The lower half of a passive artificial knee joins the shin tube to two pivots and is also the cylinder for a 26 mm piston, with air at up to 10 bar. From the tube's axis at its mouth, y to the rear and z up, it takes a 30 mm tube to z 28, an M28 x 1 plug seated at z 29.5, a cap that butts at z 93.5 and is locked at z 90, and two M8 x 1 air needles, 9.4 apart, entering at (26.5, 95.5) and leaning 10 degrees back; pivots at (-16, 105) and (15, 105) each have two 14 x 10 needle bearings, with links outside x ±23 in front and a link 22.6 wide, swinging 33 degrees forward, between the rear pair. Under each needle sits an M6 x 0.75 valve cage, 2 mm balls plug the outer ends of the air's cross drillings, 15.4 mm covers close the rear bearings, and a clevis 14 wide on the piston's rod dips through the top. Either pivot carries up to 5.8 kN, in rain and sweat, and it must be light; 800 a year.

Tube, cylinder and pivots must line up, so one piece holds them all. It is milled from 7075-T6, which is light and strong, and anodised against sweat.

Socket, thread and cylinder lie on one axis and open downward, so they are bored from below. The socket is 30.03 mm, since the coating narrows it; a 2.5 mm slit and an M6 screw close it on the tube. Above the thread, a 20 degree cone leads the seals into the bore. A roof with a 20 mm hole stops the cap.

The barrel flares to 45 mm at the pivots. Each bearing bore runs right through, 13.97 mm for a press fit, in bosses of R11 and R10. These bores, and the 1.97 mm cross drillings into which the balls are pressed, are masked when the body is anodised, since the coating would double their 0.03 mm interference. A pocket 23.6 wide takes the rear link, and two notches ahead of it clear its walls as it swings.

A rib 20 mm wide at the back holds both air galleries. Their cross drillings start in spot faces so that the drill does not wander.

The part in FreeCAD (millimetres):

```python
"""Body."""

import math
import FreeCAD as App
import Part
from FreeCAD import Vector

A = (-16, 105)  # lower front
D = (15, 105)  # lower rear
HALF = 22.5  # half width of the body at the pivots
WASHER_ROOM = 0.5
BEARING_D = 14
COVER_SEAT_D = 15.5
COVER_SEAT = 0.65
PRESS = 0.03
LEAD = 0.4
SEAL_LEAD, SEAL_EDGE = 20, 0.5  # angle of the cones that lead the seals into the cylinder and the valves' bores, and the radius where they meet them
TAP_LEAD, TAP_ROOM = 2.5, 1.5  # pitches that the body's taps go past the last full turn of what is screwed in, and the cores past the taps
BOSS_R, REAR_BOSS_R, BOSS_EDGE, LANDING_END = 11, 10, 1, 7
BODY_TOP = A[1] + BOSS_R
BARREL_R, BARREL_HALF = 21.2, 20.8  # round about the tube, with two flats
BARREL_BACK = 19.5
FLARE_TOP = 102.5
RIB_HALF, RIB_BLEND, RIB_EDGE = 10, 2.5, 1.5  # valve rib
BARREL = [(56, BARREL_HALF, -math.sqrt(BARREL_R ** 2 - BARREL_HALF ** 2), 9, -BARREL_R, 16),
          (64, 20.85, -4.4, 9.2, -21.2, 16),
          (72, 21, -6, 10.2, -21.25, 16.3),
          (80, 21.35, -9.7, 12.6, -21.5, 17.3),
          (88, 21.95, -15.6, 16.6, -22.2, 19.5),
          (95, 22.7, -21, 21.2, -23.2, 22.6),
          (FLARE_TOP, 23.6, -23.3, 27, -24, 27.2)]
BOSS_BLEND, FLARE_EDGE = 3, 1.5
TUBE_D, SOCKET_TOP = 30, 29.5  # socket for the 30 mm modular prosthetic tube
SOCKET_COAT = 0.03  # the socket is bored larger by what the hard anodising takes from it
SOCKET_D = TUBE_D + SOCKET_COAT
CLAMP, LUG_R, LUG_SLOPE, LUG_TAPER, LUG_TIP = (-19, 7), 7, 10, 16, 14.4  # tube clamp, closed by one M6 screw
LUG_EDGE, LUG_BLEND, CLAMP_SEAT, CLAMP_BORE, CLAMP_HOLE = 1.2, 2.5, 13.5, 10.6, 6.6
SLIT_W, SLIT_TOP, SLIT_HOLE = 2.5, 26.5, 4  # the clamp's slit
PAD_W, PAD_TOP, PAD_HIGH, PAD_SLOPE = 7.6, 33, 0.5, 40  # raised pad round the slit
POCKET_FRONT, POCKET_FLOOR, POCKET_R = -7, 96.5, 3.3  # room for the rear link
NOTCH_W, NOTCH_FRONT, NOTCH_FLOOR = 5.2, -12, 112  # the two notches ahead of the rear link
LOCK_Z, LOCK_ANGLE = 90, 32  # the two screws that lock the cap
LOCK_SPOT_D, LOCK_SPOT_AT = 3.5, 23.5  # each lies flush in a spot face, so far from the cylinder's axis
DRAIN_D, DRAIN_Z, DRAIN_ANGLE = 2.5, 86.2, 52  # water leaves the cap's recess through its groove and the body's rear flanks
DRAIN_SPLAY, DRAIN_FALL = 18, 18  # the drains run square to those flanks
BORE, BORE_TOP, ROOF_HOLE = 26, 93.5, 20
CUP_THREAD, CUP_THREAD_END = 28, 34.3  # M28 x 1, and where the plug's last full turn lies
CUP_TAPPED, CUP_CORE_TOP = CUP_THREAD_END + TAP_LEAD, CUP_THREAD_END + TAP_LEAD + TAP_ROOM
VALVE_X, VALVE_MOUTH, VALVE_LEAN, VALVE_WALL = 4.7, (26.5, 95.5), 10, 5.5
VALVE_D, VALVE_BORE, NEEDLE_SEAT = 8, 6.5, 26  # M8 x 1
GALLERY_D, GALLERY_END = 5.3, 51
PORTS = [(22.4, 21), (50.5, -25)]
PORT_D = 1.97
PORT_L = 13.1
PORT_SPOT_D, PORT_SPOT_AT = 3, 5.3  # each port starts in a spot face, so far from its valve's axis
NEEDLE_THREAD = 14.8
CAGE_D = 6
CAGE_PITCH = 0.75
CAGE_HEAD_D = 6.3
CAGE_NOSE_D = 5
CAGE_SEAT = 2.5
CAGE_HEAD = 3
CAGE_THREAD_END = 8.3
REAR_HALF = 11.3
POINT = math.tan(math.radians(31))  # rise of a drill's point over its radius


def turn(p, angle):
    c, s = math.cos(math.radians(angle)), math.sin(math.radians(angle))
    return p[0] * c - p[1] * s, p[0] * s + p[1] * c


def plus(p, q):
    return p[0] + q[0], p[1] + q[1]


def minus(p, q):
    return p[0] - q[0], p[1] - q[1]


def heading(p):
    return math.degrees(math.atan2(p[1], p[0]))


def tilt(angle):
    """A turn about x; 90 stands an (x, z) outline upright."""
    return App.Placement(Vector(0, 0, 0), App.Rotation(Vector(1, 0, 0), angle))


def put(place, shape):
    return shape.transformed(place.toMatrix())


GAP = REAR_HALF + WASHER_ROOM  # half the room between the cheeks
CAGE_TOP = NEEDLE_SEAT - CAGE_SEAT
VALVE_THREAD = NEEDLE_SEAT - NEEDLE_THREAD + TAP_LEAD
VALVE_CORE = VALVE_THREAD + TAP_ROOM  # the lead-in below it ends short of the open needle's seal
CAGE_TAPPED = CAGE_TOP + CAGE_THREAD_END - (CAGE_D - CAGE_NOSE_D) / 2 + TAP_LEAD * CAGE_PITCH
RIB_BACK = VALVE_MOUTH[0] + VALVE_WALL + 1
VALVES = App.Placement(Vector(0, *VALVE_MOUTH), App.Rotation(Vector(1, 0, 0), -VALVE_LEAN))
VALVE_HOLE = [(VALVE_D, VALVE_THREAD), (VALVE_D - 1, VALVE_CORE), (VALVE_BORE, CAGE_TOP + CAGE_HEAD - (VALVE_BORE - CAGE_HEAD_D) / 2 * POINT), (CAGE_D, CAGE_TAPPED), (GALLERY_D, GALLERY_END)]


def about(centre, radius):
    """A place in an outline where it wraps round this centre; a negative radius is hollow."""
    return (*centre, 0, radius)


def tangent_arc(p, q, way):
    """The arc from p to q that leaves p with this heading."""
    bend = math.remainder(heading(minus(q, p)) - way, 360) / 2
    middle = plus(p, turn((math.dist(p, q) / 2 / math.cos(math.radians(bend)), 0), way + bend))
    return Part.Arc(Vector(*p, 0), Vector(*middle, 0), Vector(*q, 0)).toShape()


def border(*places):
    """The edges of an outline, in order."""
    places = [(*p, 0, 0)[:4] for p in places]
    runs = []
    for p, q in zip(places, places[1:] + places[:1]):
        way = heading(minus(q, p)) - math.degrees(math.asin((q[3] - p[3]) / math.dist(p[:2], q[:2])))
        runs.append([plus(p, turn((0, -p[3]), way)), plus(q, turn((0, -q[3]), way)), way])
    for p, before, after in zip(places, runs[-1:] + runs, runs):
        back = p[2] * abs(math.tan(math.radians(after[2] - before[2]) / 2))
        before[1], after[0] = minus(before[1], turn((back, 0), before[2])), plus(after[0], turn((back, 0), after[2]))
    edges = []
    for run, after in zip(runs, runs[1:] + runs):
        if math.dist(run[0], run[1]) > 1e-6:
            edges.append(Part.makeLine(Vector(*run[0], 0), Vector(*run[1], 0)))
        if math.dist(run[1], after[0]) > 1e-6:
            edges.append(tangent_arc(run[1], after[0], run[2]))
    return edges


def outline(*places):
    """A face through places listed anticlockwise: corners (u, v), rounded corners (u, v, radius) and about(...)."""
    return Part.Face(Part.Wire(border(*places)))


def slot(x, low, high, width):
    """An upright slot between its low and its high end."""
    r = width / 2
    return outline(about((x, low + r), r), about((x, high - r), r))


def side(half, face):
    """The solid that a (y, z) outline sweeps along x, from -half to half."""
    place = App.Placement(Vector(-half, 0, 0), App.Rotation(Vector(1, 1, 1), 120))
    return put(place, face).extrude(Vector(2 * half, 0, 0))


def spun(*places):
    """The solid that an (r, z) outline sweeps about z."""
    return put(tilt(90), outline(*places)).revolve(Vector(0, 0, 0), Vector(0, 0, 1), 360)


def seal_lead_in(mouth, bore, z):
    """The places of a seal's lead-in, in an outline that narrows from the mouth at z into the bore."""
    return [(mouth / 2, z), (bore / 2, z + (mouth - bore) / 2 / math.tan(math.radians(SEAL_LEAD)), SEAL_EDGE)]


def drilling(*steps, lead=LEAD):
    """A stepped hole along z from a chamfered mouth at 0; each step (diameter, depth) ends in a drill's point, the valve's core in a seal's lead-in."""
    places = [(0, -1), (steps[0][0] / 2 + lead, -1), (steps[0][0] / 2 + lead, 0), (steps[0][0] / 2, lead)]
    for (d, depth), (following, _) in zip(steps, [*steps[1:], (0, 0)]):
        if depth == VALVE_CORE:
            places += seal_lead_in(d, following, depth)
        else:
            places += [(d / 2, depth), (following / 2, depth + (d - following) / 2 * POINT)]
    return spun(*places)


def through(d, half, lead=LEAD):
    """A bore along x between two faces at +-half, chamfered at both."""
    r = d / 2
    bore = spun((0, -half), (r + lead, -half), (r, lead - half), (r, half - lead), (r + lead, half), (0, half))
    return bore.rotated(Vector(0, 0, 0), Vector(0, 1, 0), 90)


def bearing_bore(covered=False):
    """Right through the body; at the rear pivot both mouths take a cover."""
    bore = through(BEARING_D - PRESS, HALF - COVER_SEAT * covered)
    if covered:
        for hand in (-1, 1):
            bore = bore.fuse(Part.makeCylinder(COVER_SEAT_D / 2, COVER_SEAT, Vector(hand * HALF, 0, 0), Vector(-hand, 0, 0)))
    return bore


def barrel_section(z, half, front_edge, rear_edge, front, root):
    right = [(half, front_edge), (half, rear_edge), (RIB_HALF, root, RIB_BLEND), (RIB_HALF, RIB_BACK)]
    straight = border(*right, *[(-p[0], *p[1:]) for p in right[::-1]])[:-1]
    arc = Part.Arc(Vector(-half, front_edge, 0), Vector(0, front, 0), Vector(half, front_edge, 0)).toShape()
    return Part.Wire(straight + [arc]).translated(Vector(0, 0, z))


def edges_on(part, test):
    """The edges all of whose points pass the test."""
    def point(e, t):
        return e.valueAt(e.FirstParameter + t * (e.LastParameter - e.FirstParameter))
    return [e for e in part.Edges if all(test(point(e, t)) for t in (0, 0.3, 0.7, 1))]


def mirrored(right):
    """A symmetric outline from the places of its right half, listed upward."""
    return outline(*right, *[(-p[0], *p[1:]) for p in right[::-1]])


def barrel_foot():
    """The straight part of the barrel, with the clamp's lug blended into it."""
    slope, taper = (math.tan(math.radians(a)) for a in (LUG_SLOPE, LUG_TAPER))
    tip, back = CLAMP[0] - LUG_R, LUG_R
    top = CLAMP[1] + LUG_R / math.cos(math.radians(LUG_SLOPE)) + slope * (back - CLAMP[0])
    height = BARREL[0][0]
    barrel = Part.Face(barrel_section(*BARREL[0])).extrude(Vector(0, 0, -height))
    foot = barrel.fuse(side(TUBE_D, outline(about(CLAMP, LUG_R), (back, 0), (back, top)))).removeSplitter()
    crease = edges_on(foot, lambda p: abs(math.hypot(p.x, p.y) - BARREL_R) < 0.01 and CLAMP[1] < p.z < top)
    foot = foot.makeFillet(LUG_BLEND, [e for e in crease if e.CenterOfMass.y < BARREL[0][2] - 1])
    reach = CLAMP[0] + BARREL_R / 2
    wedge = mirrored([(LUG_TIP - taper, tip - 1), (LUG_TIP + taper * (reach - tip), reach)])
    foot = foot.common(wedge.extrude(Vector(0, 0, height / 2)))
    foot = foot.fuse(barrel).removeSplitter()
    rim = edges_on(foot, lambda p: abs(abs(p.x) - LUG_TIP - taper * (p.y - tip)) < 0.01)
    foot = foot.makeFillet(LUG_EDGE, [e for e in rim if e.CenterOfMass.y < reach - BARREL_R / 8])
    # nothing stands below the lug's round
    below = outline((tip, -1), (CLAMP[0], -1), (CLAMP[0], 0), about(CLAMP, -LUG_R), (tip, CLAMP[1]))
    return foot.cut(side(LUG_TIP - LUG_EDGE, below)).removeSplitter()


def pivot_outline():
    low = FLARE_TOP - 1
    return outline(about(A, BOSS_R), (0, A[1] - BOSS_R), (D[0], low), (D[0] + REAR_BOSS_R, low), about(D, REAR_BOSS_R), (LANDING_END, BODY_TOP, 2 * BOSS_R))


def barrel_top():
    """The barrel's flare, blended into the block that carries the two lower pivots; one rounded edge runs from the bosses down the flare."""
    top = Part.makeLoft([barrel_section(*row) for row in BARREL], True, False, False, 8)
    top = top.fuse(side(TUBE_D, pivot_outline()))
    top = top.common(Part.makeBox(2 * HALF, 4 * RIB_BACK, 2 * BODY_TOP, Vector(-HALF, -2 * RIB_BACK, 0)))
    top = top.cut(Part.makeBox(2 * HALF + 2, 4 * RIB_BACK, 2 * BOSS_R, Vector(-HALF - 1, D[0] + REAR_BOSS_R, POCKET_FLOOR + 1)))
    top = top.removeSplitter()
    crease = edges_on(top, lambda p: abs(math.dist((p.y, p.z), A) - BOSS_R) < 0.01 and p.y < A[0] and p.z < A[1])
    top = top.makeFillet(BOSS_BLEND, [max(crease, key=lambda e: e.Length)])
    top = top.makeFillet(BOSS_EDGE, edges_on(top, lambda p: abs(p.x) > HALF - 0.01 and p.z > BODY_TOP - 0.01))
    flanks = edges_on(top, lambda p: abs(p.x) > BARREL_HALF - 0.01 and p.y < 0 and p.z < LOCK_Z)
    return top.makeFillet(FLARE_EDGE, [e for e in flanks if e.Length > BOSS_R])


def rib_back():
    """The two corners, as (y, z), of the rib's sloping back."""
    top = plus(VALVE_MOUTH, turn((VALVE_WALL, 0), -VALVE_LEAN))
    return (BARREL_BACK, top[1] - (top[0] - BARREL_BACK) / math.tan(math.radians(VALVE_LEAN))), top


def rib_trim():
    """What is cut away behind the rib, which runs out into the barrel's back."""
    low, top = rib_back()
    over, half = plus(top, turn((0, 3), -VALVE_LEAN)), RIB_HALF + 0.2
    rib = side(half, outline((0, -2), (BARREL_BACK, -2), low, over, (0, over[1])))
    rib = rib.makeChamfer(RIB_EDGE + 0.2, edges_on(rib, lambda p: abs(p.x) > RIB_HALF and p.y > BARREL_BACK - 0.01))
    inner = [minus(p, (RIB_EDGE + 0.4, 0)) for p in ((BARREL_BACK, -1), low, plus(top, turn((0, 2), -VALVE_LEAN)))]
    trim = side(half, outline(inner[0], (2 * RIB_BACK, -1), (2 * RIB_BACK, inner[2][1]), inner[2], inner[1]))
    return trim.cut(rib)


def valve_places(depth):
    """On the axes of the flexion and the extension valve at this depth, z outward."""
    return [VALVES * App.Placement(Vector(x, 0, -depth), App.Rotation()) for x in (-VALVE_X, VALVE_X)]


def port_places():
    """On the axes of the four ports, where they cross the valves' axes, z outward."""
    return [place * tilt(-90 - rise) for depth, rise in PORTS for place in valve_places(depth)]


def slit_pad():
    """Raised pad round the slit, widening into the barrel."""
    deep = 3 * PAD_HIGH
    spread = deep / math.tan(math.radians(PAD_SLOPE))
    crown = put(tilt(90), slot(0, CLAMP[1], PAD_TOP, PAD_W))
    root = put(tilt(90), slot(0, CLAMP[1] - spread, PAD_TOP + spread, PAD_W + 2 * spread))
    front = -PAD_HIGH - BARREL_R
    return Part.makeLoft([crown.translated(Vector(0, front, 0)).OuterWire,
                          root.translated(Vector(0, front + deep, 0)).OuterWire], True, True)


def body_blank():
    """The body's outer shape."""
    blank = barrel_foot().fuse(barrel_top()).removeSplitter()
    blank = blank.cut(rib_trim())
    return blank.fuse(slit_pad()).removeSplitter()


def link_pocket():
    return mirrored([(GAP, POCKET_FRONT, POCKET_R), (GAP, 2 * RIB_BACK)])


def notches():
    return [slot(x, NOTCH_FRONT, -NOTCH_FRONT, NOTCH_W) for x in (NOTCH_W / 2 - GAP, GAP - NOTCH_W / 2)]


body = body_blank()
# room for the rear link and the clevis
body = body.cut(link_pocket().translated(Vector(0, 0, POCKET_FLOOR)).extrude(Vector(0, 0, 2 * BOSS_R)))
clevis = put(tilt(90), mirrored([(GAP, 0, RIB_BLEND), (GAP, VALVE_WALL)])).translated(Vector(0, -2 * VALVE_WALL, 0))
body = body.cut(put(VALVES, clevis.extrude(Vector(0, 4 * VALVE_WALL, 0))))
for notch in notches():
    body = body.cut(notch.translated(Vector(0, 0, NOTCH_FLOOR)).extrude(Vector(0, 0, BOSS_R)))
# bearing bores
body = body.cut(bearing_bore().translated(Vector(0, *A)))
body = body.cut(bearing_bore(covered=True).translated(Vector(0, *D)))
# tube socket, the plug's thread, cylinder
tube, core = SOCKET_D / 2, CUP_THREAD / 2 - 0.5
body = body.cut(spun((0, 0), (tube + 2 * LEAD, 0), (tube, 2 * LEAD), (tube, SOCKET_TOP), (CUP_THREAD / 2, SOCKET_TOP), (CUP_THREAD / 2, CUP_TAPPED),
                     (core, CUP_TAPPED), *seal_lead_in(2 * core, BORE, CUP_CORE_TOP), (BORE / 2, BORE_TOP),
                     (ROOF_HOLE / 2, BORE_TOP), (ROOF_HOLE / 2, POCKET_FLOOR + 0.5), (0, POCKET_FLOOR + 0.5)))
# clamp: slit, clearance and counterbore on the left, M6 on the right
body = body.cut(Part.makeBox(SLIT_W, TUBE_D, 2 * SLIT_TOP, Vector(-SLIT_W / 2, -TUBE_D, -SLIT_TOP)))
body = body.cut(Part.makeCylinder(SLIT_HOLE / 2, TUBE_D, Vector(0, 0, SLIT_TOP), Vector(0, -1, 0)))
body = body.cut(Part.makeCylinder(3, HALF, Vector(0, *CLAMP), Vector(1, 0, 0)))
body = body.cut(Part.makeCylinder(CLAMP_HOLE / 2, HALF, Vector(0, *CLAMP), Vector(-1, 0, 0)))
body = body.cut(Part.makeCylinder(CLAMP_BORE / 2, HALF, Vector(-CLAMP_SEAT, *CLAMP), Vector(-1, 0, 0)))
# M3 lock screws, each in a spot face
for hand in (-1, 1):
    axis, out = Vector(0, 0, LOCK_Z), Vector(*turn((0, -1), hand * LOCK_ANGLE), 0)
    body = body.cut(Part.makeCylinder(1.5, TUBE_D, axis, out))
    body = body.cut(Part.makeCylinder(LOCK_SPOT_D / 2, BOSS_R, axis + out * LOCK_SPOT_AT, out))
# the two drains, from where they leave the cylinder's wall
for hand in (-1, 1):
    wall = Vector(*turn((0, BORE / 2), hand * DRAIN_ANGLE), DRAIN_Z)
    fall = math.radians(DRAIN_FALL)
    out = Vector(*turn((0, math.cos(fall)), hand * DRAIN_SPLAY), -math.sin(fall))
    body = body.cut(Part.makeCylinder(DRAIN_D / 2, BORE, wall - out * (BORE / 2), out))
# two air galleries, each with a lead-in for the needle's seal and a port to either chamber
for place in valve_places(0):
    body = body.cut(put(place * tilt(180), drilling(*VALVE_HOLE)))
for place in port_places():
    body = body.cut(put(place, Part.makeCylinder(PORT_D / 2, 2 * PORT_L, Vector(0, 0, -PORT_L))))
    body = body.cut(put(place, Part.makeCylinder(PORT_SPOT_D / 2, VALVE_WALL, Vector(0, 0, PORT_SPOT_AT))))

result = body.removeSplitter()
Part.show(result)
```
